An operator in welding gloves sets the height of a cutting torch by turning this part, close to the flame's heat. It goes on a 7.95 mm steel shaft that stands 16 mm out of a bush, whose flange lies 4 mm in front of the torch holder's face. A pinion of 8.5 mm pitch radius on the shaft lifts up to 8.5 kg, over a range of about 106 mm, and 100 are needed a year. The holder's clamp grips the torch by friction, which keeps its height when the knob is let go.

Lifting 8.5 kg at 8.5 mm radius takes 83 N × 8.5 mm = 0.7 N m. The clamp's friction must hold the same 83 N when the knob is let go, so raising the torch against it takes at least twice as much, 1.4 N m. With a rim of 50 mm the hand needs about 57 N, which a gloved hand round the rim can still give, and the full range is two turns.

I turn the knob from aluminium 6061-T6, because plastic could soften beside the flame. It is anodised.

The rim is 15 mm thick. A hub of 22 mm diameter and 13 mm length keeps it away from the torch holder. With 0.2 mm of running gap and the 4 mm flange, fingertips have about 17 mm behind the rim.

The 8 mm bore is blind and 18 mm deep. The shaft enters by nearly 16 mm and never touches the bottom, and the front stays closed. An M4 set screw in the hub, 6 mm from its end, grips the shaft. It can be reached from the side without taking anything off.

The model, in build123d:

```python
"""Torch knob. The origin is the middle of its closed front face, and z runs along the shaft toward the torch holder."""

from build123d import *

UP = (0, 0, 1)
RIGHT = (1, 0, 0)
LEAD_IN = 0.5
KNOB, KNOB_BORE = [(50, 15), (22, 13)], [(0, 10), (8, 18)]
KNOB_SCREW_Z = 22


def facing(up=UP, x=0, y=0, z=0, along=None):
    """The plane through a point that looks toward up; on upright planes the sketch's y is the height."""
    up = Vector(up).normalized()
    return Plane((x, y, z), x_dir=along or (RIGHT if abs(up.Z) > 0.999 else Vector(UP).cross(up)), z_dir=up)


def at(x=0, y=0, z=0, up=UP, along=None):
    return Location(facing(up, x, y, z, along))


def outline(points, mode=Mode.ADD):
    """A polygon in the open sketch."""
    turning = sum(a[0] * b[1] - a[1] * b[0] for a, b in zip(points, points[1:] + points[:1]))
    Polygon(*(points if turning > 0 else points[::-1]), align=None, mode=mode)


def boss(d, length, up=UP, points=((0, 0, 0),), mode=Mode.ADD):
    """Cylinders in the open part, rising from points."""
    with Locations(*[at(*p, up=up) for p in points]):
        Cylinder(d / 2, length, align=(Align.CENTER, Align.CENTER, Align.MIN), mode=mode)


def drill(d, depth, up=UP, points=((0, 0, 0),), lead=0):
    """Holes in the open part, from a face that looks toward up, with a lead-in if asked."""
    boss(d, depth, -Vector(up), points, Mode.SUBTRACT)
    if lead:
        with Locations(*[at(*p, up=up) for p in points]):
            Cone(d / 2, d / 2 + lead, lead, align=(Align.CENTER, Align.CENTER, Align.MAX), mode=Mode.SUBTRACT)


def contour(steps, lead):
    """(radius, z) along stepped diameters, with a chamfer at both ends; lead is negative for a bore."""
    points, z = [], 0
    for d, length in steps:
        points += [(d / 2, z), (d / 2, z + length)]
        z += length
    first, last = points[0][0], points[-1][0]
    if lead:
        points[-1:] = [(last, z - abs(lead)), (last - lead, z)]
        if first:
            points[:1] = [(first - lead, 0), (first, abs(lead))]
    return points


def spun(points, mode=Mode.ADD):
    """Revolves a (radius, z) outline in the open part."""
    with BuildSketch(Plane.XZ) as half:
        outline(points)
    revolve(half.sketch, Axis.Z, mode=mode)


def length_of(steps):
    return sum(length for _, length in steps)


def turned(steps, bore=None, bore_lead=0):
    inside = contour(bore, -bore_lead) if bore else [(0, 0), (0, length_of(steps))]
    spun(contour(steps, LEAD_IN) + inside[::-1])


with BuildPart() as p:
    turned(KNOB, KNOB_BORE)
    drill(4, KNOB[1][0] / 2, RIGHT, [(KNOB[1][0] / 2, 0, KNOB_SCREW_Z)])

result = p.part
```
